Close the front end of a tubular actuator rod and back up the pivot pin that crosses it. The rod is stainless steel, 20 mm outside, tapped M18 x 1 for 17 mm, with 1 mm of wall left outside the thread.

Measure from the rod's end face. The pin, 8 mm in diameter, crosses the axis 7.1 mm inside and passes through the rod's wall as well. The lead screw's tip comes to within 15.6 mm of the end face when the rod is fully in. Outside, the mounting bracket swings about the pin. Its plate lies 19 mm from the pin's axis, and its cheeks are 21 mm apart.

The joint pushes and pulls 3,000 N outdoors, and no water may enter the rod. Quantity is 50,000 a year.

The rod's wall is too thin to bear the pin by itself: 3,000 N on two walls of 1 mm would be about 190 MPa. A solid plug behind it gives the pin some 18 mm more length, and the pressure falls to about 20 MPa. Aluminium 6061-T6 carries that easily and is light and quick to turn.

The plug is threaded M18 x 1 and reaches 15 mm into the rod, 0.6 mm short of the screw's tip. A relief of 16.6 mm diameter, 2 mm wide, lets the thread run home, so the shoulder seats on the rod's end. Sealing compound in the thread keeps water out.

The head is 20 mm across, flush with the rod, and only 2 mm thick. Its end lies 9.1 mm from the pin's axis, well clear of the bracket's plate. The 8.2 mm cross hole is drilled with the rod's once the plug is home, and the pin then also stops it unscrewing.

CAD program (build123d, mm):

```python
"""Rod eye. z = 0 is the shoulder that seats on the rod. The hole is drilled through rod and eye together, once the eye is home in this end of the rod and the drive nut in the other."""

from build123d import *

EYE_D, EYE_HOLE, EYE_END = 20, 8.2, 9.1  # the hole takes an ISO 2341 pin of 8 mm
ROD_THREAD = 18
RELIEF_D = 16.6
RELIEF_W = 2
EYE_HEAD, EYE_SPIGOT = 2, 15  # the eye is a plug in the rod's end, and the pin passes through both
EYE_PIN = EYE_HEAD - EYE_END


def half_section(points, at=(0, 0)):
    """Half of a round section about the upright axis through at, as corners (r, z), or (r, z, fillet)."""
    with BuildSketch(Plane((*at, 0), x_dir=(1, 0, 0), z_dir=(0, -1, 0))) as half:
        with BuildLine():
            Polyline(*[point[:2] for point in points], close=True)
        make_face()
        for r, z, radius in (point for point in points if len(point) > 2):
            fillet(half.vertices().sort_by_distance((r, z))[0], radius)
    return half.sketch


r, thread, end = EYE_D / 2, ROD_THREAD / 2, EYE_HEAD
with BuildPart() as eye:
    revolve(half_section([(0, -EYE_SPIGOT), (thread - 0.7, -EYE_SPIGOT), (thread, 0.7 - EYE_SPIGOT),
                          (thread, -RELIEF_W), (RELIEF_D / 2, -RELIEF_W), (RELIEF_D / 2, 0), (r, 0), (r, end - 1.5), (r - 0.9, end), (0, end)]), Axis.Z)
    with Locations(Plane.YZ.location * Pos(0, EYE_PIN)):
        Cylinder(EYE_HOLE / 2, 2 * EYE_D, mode=Mode.SUBTRACT)

result = eye.part
```
